Under a floating skimmer's tub, this housing encloses the pump, steadies it, and lets 2,500 l/h out into the pond at under 0.3 m/s without a net push. Measured from its underside on the tub's axis, it meets the tub's 140 mm edge at z = 86 mm, where a lip of 67.3 mm radius drops inside and two 10 mm wide hooks face outward at 0° and 180°, their upper faces at z = 66 and tips at 67.9 mm radius; the motor, 67 mm wide with flat flanks along y, hangs by the two lugs of a bayonet in the tub's deck, centred at y = -25, with its underside at z = 4.5, rests on two 3 mm foam cushions at y = ±45, and is twisted by up to 0.11 N m; the cable's grommet, 11 mm across in a 3.1 mm groove, sits at z = 47 on the +y side, and a tongue on the tub, 12 mm wide at z = 86 and 10.7 mm at z = 50, fills the wall's notch above it and holds it down. The yearly need is 20,000, for use under water in garden ponds.

The outflow sets the openings. Nine slots of 34 × 4 mm on each side and eight of 20 × 4 mm in the floor give about 30 cm², so 694 cm³/s leaves at 23 cm/s. The two grilles face opposite ways, and their thrusts cancel.

It is an ASA moulding with 2.4 mm walls and 2° of draft. Both grilles and the catch windows face ±x, so one slide a side pierces them together. The windows are 16 × 12 mm, which lets a fingertip free the hook.

Four ribs stand 0.25 mm off the motor's flanks at the floor and stop it twisting back. The floor lies 2.1 mm under the motor, so the 3 mm cushions are squeezed by 30% and press the pump up.

The cable's notch is a U that is open at the rim. The grommet drops in already threaded on the cable, and the plug never has to pass through a hole.

CAD program (CadQuery, mm):

```python
"""Lower housing."""

import math
import cadquery as cq

WALL = 2.4
DRAFT = 1
FINE_DRAFT = 0.6  # sliding faces, ribs and cores
PLAY = 0.25  # a side, between mouldings
HOOK_PLAY = 0.3  # behind every catch, so that it always clicks home


def lean(depth, angle=DRAFT):
    """How far a drafted face moves in over that depth."""
    return depth * math.tan(math.radians(angle))


BASE_H, BASE_R, BASE_DRAFT, BASE_EDGE_R = 86, 70, 2, 6
GRILLE_SLOTS, GRILLE_PITCH, GRILLE_Z, GRILLE_H = 9, 8, 30, 34
DRAIN_ROWS, DRAIN_PITCH, DRAIN_X, DRAIN_L, DRAIN_W = 4, 12, 46, 20, 4
CRADLE_YS, CRADLE_L, CRADLE_H = (0, 33), 12, 14
CATCH_DROP = 20
WINDOW_W, WINDOW_H = 16, 12  # a fingertip frees the catch
CASE_R = 33.5
CHAMBER_TOP = 79
LUG_UNDER = 2 * WALL + 0.1
CABLE_Z = 42.5
GROMMET_D = 11
PUMP_Z = BASE_H + WALL - LUG_UNDER - CHAMBER_TOP  # it hangs on its lugs
GROMMET_Z = PUMP_Z + CABLE_Z


def rib(root, *corners, thickness):
    """An upright rib on the XZ plane through its corners, drafted away from the height of its root."""
    (x0, x1), (z0, z1) = [(min(values), max(values)) for values in zip(*corners)]
    drafted = (
        cq.Workplane("XY", origin=((x0 + x1) / 2, 0, root))
        .rect(x1 - x0 + 2, thickness)
        .extrude(z0 + z1 - 2 * root, taper=FINE_DRAFT)
    )
    return cq.Workplane("XZ").polyline(corners).close().extrude(thickness, both=True).intersect(drafted)


def base_body(inset):
    foot = BASE_R - inset - lean(BASE_H - inset, BASE_DRAFT)
    return (
        cq.Workplane("XZ")
        .polyline([(0, inset), (foot, inset), (BASE_R - inset, BASE_H), (0, BASE_H)])
        .close()
        .revolve(360, (0, 0, 0), (0, 1, 0))
        .faces("<Z")
        .edges()
        .fillet(BASE_EDGE_R - inset)
    )


def grommet_notch():
    """A drafted U through the lower housing's wall, open at its rim."""
    radius, z = GROMMET_D / 2, GROMMET_Z
    top = radius + lean(BASE_H + 1 - z, DRAFT)
    return (
        cq.Workplane("XZ", origin=(0, BASE_R / 2, 0))
        .moveTo(-radius, z)
        .threePointArc((0, z - radius), (radius, z))
        .lineTo(top, BASE_H + 1)
        .lineTo(-top, BASE_H + 1)
        .close()
        .extrude(-BASE_R)
    )


def side_openings():
    """A catch's window and the grille under it, toward +x."""
    window = (
        cq.Workplane("YZ", origin=(BASE_R, 0, BASE_H - CATCH_DROP + HOOK_PLAY - WINDOW_H / 2))
        .rect(WINDOW_W, WINDOW_H)
        .extrude(-BASE_R / 4)
    )
    grille = (
        cq.Workplane("YZ", origin=(BASE_R, 0, GRILLE_Z))
        .rarray(GRILLE_PITCH, 1, GRILLE_SLOTS, 1)
        .slot2D(GRILLE_H, DRAIN_W, 90)
        .extrude(-BASE_R / 4)
    )
    return window.union(grille)


def make_lower_housing():
    face, floor, top = CASE_R + PLAY, WALL / 2, WALL + CRADLE_H
    cradle = rib(
        floor,
        (face, floor),
        (face + CRADLE_L, floor),
        (face + 3, top),
        (face + 1.2, top),
        (face + lean(CRADLE_H), top - 3),
        thickness=1.8,
    )
    openings = side_openings()
    drains = (
        cq.Workplane("XY")
        .rarray(2 * DRAIN_X, DRAIN_PITCH, 2, DRAIN_ROWS)
        .slot2D(DRAIN_L, DRAIN_W)
        .extrude(WALL)
    )
    housing = (
        base_body(0)
        .cut(base_body(WALL))
        .cut(grommet_notch())
        .cut(openings)
        .cut(openings.rotate((0, 0, 0), (0, 0, 1), 180))
        .cut(drains)
    )
    # Cradle that holds the motor by its flanks, so that the bayonet can't twist back
    for y in CRADLE_YS:
        for angle in (0, 180):
            housing = housing.union(cradle.rotate((0, 0, 0), (0, 0, 1), angle).translate((0, y, 0)))
    return housing


result = make_lower_housing()
```
